- Job: right-hand side of the ankle block in each leg of a 3.3 kg walking robot. It joins the ankle servo's two end plates to two shank links.
- Datum: ankle roll axis (fore and aft) and the leg's centre plane; ahead and behind count from midway between the end plates.
- Servo: flank 10.5 mm out. Its two spare sockets are 10 mm up, 4 mm fore and aft of the middle; their 7.6 mm square plugs must go in.
- End plates: inner faces 17.5 mm ahead and behind; M2.5 screws 15 mm out, at heights 0 and 20 mm.
- Front pivot: 14 mm ahead, 12 mm up, bearing face 24.7 mm out. Rear pivot: 29 mm behind, 28 mm up, bearing face 20.7 mm out.
- Bearings: bore 4 mm, width 4 mm, outer ring from 7.6 mm diameter; shoulder screw 4 x 5 with M3 x 4 thread.
- Room: rear link's cheek starts 21.5 mm out, front link's 26 mm.
- Load: up to 105 N at either pivot.
- 12 a year, indoors.

Two pivots at different depths, and threads in the ends, call for a solid piece: 6061-T6, milled in two set-ups, with the end holes tapped in a jig.

The body is 8 mm thick, from 11 to 19 mm out. That leaves 0.5 mm to the servo and 2.5 mm to the rear link. It is 35 mm long, so both end plates seat on it, and a lug runs up and back to the rear pivot.

The front bearing sits 5.7 mm beyond the outer face, on a 6.5 mm boss. With 105 N at the bearing's middle, 7.7 mm from the boss's root, the stress round the M3 thread is 809 N mm / 25.7 mm³ = 31 MPa. Both pivots end in a 5.5 mm nose, which stays inside the outer ring. A 4 mm pilot, 1.4 mm deep, centres the screw's shoulder and leaves it 0.4 mm off the floor, so the head clamps the inner ring.

An 18 mm window passes both plugs: their corners lie 8.7 mm from its centre.

The model, in FreeCAD:

```python
"""Carrier A. Side of an ankle block, with the seats of a front and a rear link's bearing; x runs rearward, y down, z outward.
The origin is on the inner face, midway between the end plates, 11 mm from the leg's centre plane and 20 mm above the roll axis."""

import math
import FreeCAD as App
import Part
from FreeCAD import Vector

X = Vector(1, 0, 0)
Z = Vector(0, 0, 1)
THIN, THICK = 1.5, 2
PITCH = {2: 0.4, 2.5: 0.45, 3: 0.5}
SERVO_H = 35
HORN_H = 4
SOCKET_X = 10
CASE_FACE = SERVO_H / 2
HORN_FACE = CASE_FACE + HORN_H
PIVOT_BORE = 4
PIVOT_W = 4
PIVOT_FLANGE = 1
PILOT = 1.4
FLANGE_GAP = 0.2  # takes up the fold's error: a bearing is bonded where its screw has put it
PIVOT_INSET = PIVOT_W - PIVOT_FLANGE - FLANGE_GAP
NOSE_D, NOSE_H, BOSS_D = 5.5, 0.7, 6.5  # the nose bears on the inner ring only
PIVOT_SPAN, PIVOT_DROP = 43, 16  # between a front and a rear pivot; the offset in height keeps a squat off dead centre
ANKLE_FRONT = -14
FRONT_HALF = 27.5
REAR_HALF = HORN_FACE + THICK
BLOCK_HALF, CARRIER_T, CARRIER_WINDOW = CASE_FACE + THIN, 8, 18
CARRIER_SCREWS = (0, 20)  # heights above the roll axis
CARRIER_PIVOTS = ((ANKLE_FRONT, PIVOT_DROP / 2), (ANKLE_FRONT + PIVOT_SPAN, -PIVOT_DROP / 2))
FRONT_SEAT, REAR_SEAT = FRONT_HALF - PIVOT_INSET, REAR_HALF - PIVOT_INSET


def rounded(points, radius):
    """A polygon with round corners; a third number at a point is that corner's own radius."""
    corners = [Vector(p[0], p[1], 0) for p in points]
    arcs = []
    for i, corner in enumerate(corners):
        r = points[i][2] if len(points[i]) > 2 else radius
        to_last = (corners[i - 1] - corner).normalize()
        to_next = (corners[(i + 1) % len(corners)] - corner).normalize()
        half = to_last.getAngle(to_next) / 2
        setback = r / math.tan(half)
        middle = corner + (to_last + to_next).normalize() * (r / math.sin(half) - r)
        arcs.append((corner + to_last * setback, middle, corner + to_next * setback))
    edges = []
    for i, (start, middle, end) in enumerate(arcs):
        edges.append(Part.Arc(start, middle, end).toShape())
        edges.append(Part.LineSegment(end, arcs[(i + 1) % len(arcs)][0]).toShape())
    return Part.Face(Part.Wire(edges))


def drilled_depth(d, depth):
    return depth + 3 * PITCH[d]


def tapped(d, depth, origin, inward):
    """A blind thread from its mouth inward, with its deeper core hole and the drill's point."""
    core, end = (d - PITCH[d]) / 2, drilled_depth(d, depth)
    thread = Part.makeCylinder(d / 2, depth, origin, inward)
    drill = Part.makeCylinder(core, end, origin, inward)
    point = Part.makeCone(core, 0, core * math.tan(math.radians(31)), origin + inward * end, inward)
    return thread.fuse([drill, point])


def axle_hole(depth, origin):
    """From a nose's face downward: the pilot of a shoulder screw, and its M3 thread right through."""
    pilot = Part.makeCylinder(PIVOT_BORE / 2, PILOT, origin, -Z)
    return pilot.fuse(Part.makeCylinder(1.5, depth, origin, -Z))


def carrier_outline():
    low, high = CARRIER_SCREWS
    x, y = CARRIER_PIVOTS[1]
    lug = [(4, y - 6, 10), (x + 4.5, y - 6, 4.5), (x + 4.5, y + 5, 4), (CASE_FACE, y + 1.5, 2.2)]
    return rounded([(-CASE_FACE, low - 4), *lug, (CASE_FACE, high + 4), (-CASE_FACE, high + 4)], 1.5)


front, rear = CARRIER_PIVOTS
seats = {front: CARRIER_T + FRONT_SEAT - BLOCK_HALF, rear: CARRIER_T + REAR_SEAT - BLOCK_HALF}

carrier = carrier_outline().extrude(Z * CARRIER_T)
carrier = carrier.cut(Part.makeCylinder(CARRIER_WINDOW / 2, CARRIER_T, Vector(0, SOCKET_X, 0)))
carrier = carrier.fuse(Part.makeCylinder(BOSS_D / 2, seats[front] - NOSE_H, Vector(*front, 0))).removeSplitter()
for point, seat in seats.items():
    carrier = carrier.fuse(Part.makeCylinder(NOSE_D / 2, seat, Vector(*point, 0))).removeSplitter()
    carrier = carrier.cut(axle_hole(seat, Vector(*point, seat)))
for s in (1, -1):
    for y in CARRIER_SCREWS:
        carrier = carrier.cut(tapped(2.5, 5.5, Vector(s * CASE_FACE, y, CARRIER_T / 2), X * -s))

result = carrier.removeSplitter()
Part.show(result)
```
